Background: the squeegee of a cleaning robot is carried on two parallel links, one above the other. Their fixed ends are pinned between two identical cheeks under the chassis. Design the cheek. The datum is the lower pin's axis.

- Pins are 8 mm; the second is 36 mm straight above the first.
- The chassis underside is 106.3 mm above the datum. The plate is 3 mm steel and has a slot 16.4 × 3.4 mm for each cheek, its middle 10 mm behind the pins.
- A battery tray lies flat on top of that plate.
- The links measure 67 mm over their bushes and swing between the cheeks, whose inner faces are 68 apart.
- Worst case, a snagged squeegee with both drive wheels at peak torque: on each cheek 820 N rearward at the lower pin and 590 N forward at the upper.
- Wet surroundings; 4,000 a year.

All the force lies in the plane of the cheek, so a flat plate is enough: 3 mm S235, laser-cut, tumbled, welded to the chassis and powder-coated with it.

The cheek widens from 22 mm at its foot to 48 at the weld. There the moment is 820 × 106 − 590 × 70 = 46 N m, and 3 × 48²/6 = 1,152 mm³ gives 40 MPa. The section through the upper pin hole, about 32 mm wide, sees 820 × 36 = 30 N m and roughly 65 MPa. Both leave room for shocks.

The holes are 8.3 mm, so the pins slide in by hand. A 16 mm tongue on the upper edge drops into the chassis slot and places the cheek for welding. It is 2.6 mm high in a 3 mm plate, so nothing stands up under the battery tray. The lower corners are rounded by 10 mm.

The part in CadQuery (millimetres):

```python
"""Squeegee hanger."""

import math
import cadquery as cq

WALL = 3
SLOT_FLOOR_Z = 226
GLIDE = (20, 0.5)
PLATE_T = 3
CHASSIS_Z = SLOT_FLOOR_Z - WALL - GLIDE[1]
UNDER_Z = CHASSIS_Z - PLATE_T
TENON = 16
LINK_L = 100
LINK_SPACING = 36
CHEEK_R = 12
PIN_HOLE = 8.3
SADDLE_PIN_Z = 24
SQUEEGEE_RAISED = 26
SQUEEGEE_Z = (82, 128)
SWING_BUSH = (10.2, 14, 32, 2)
PLATE_Z = SQUEEGEE_Z[1] + PLATE_T

SQUEEGEE_PIN_Z = PLATE_Z + SWING_BUSH[3] + SADDLE_PIN_Z
SQUEEGEE_PIVOT_Z = SQUEEGEE_PIN_Z - LINK_L * math.sin(math.radians(SQUEEGEE_RAISED))


def tenon(x, foot, way):
    """The corners of a tongue on a welded plate's edge."""
    return [(x + way * TENON / 2, foot), (x + way * TENON / 2, foot + way * (PLATE_T - 0.4)), (x - way * TENON / 2, foot + way * (PLATE_T - 0.4)), (x - way * TENON / 2, foot)]


top = UNDER_Z - SQUEEGEE_PIVOT_Z
cheek = (
    cq.Workplane("XY")
    .polyline([(-CHEEK_R, -CHEEK_R), (CHEEK_R - 2, -CHEEK_R), (34, top), *tenon(10, top, 1), (-CHEEK_R - 2, top)])
    .close()
    .extrude(PLATE_T)
    .edges("|Z")
    .edges("<Y")
    .fillet(10)
    .faces(">Z")
    .workplane(origin=(0, 0, PLATE_T))
    .pushPoints([(0, 0), (0, LINK_SPACING)])
    .hole(PIN_HOLE)
)

result = cheek
```
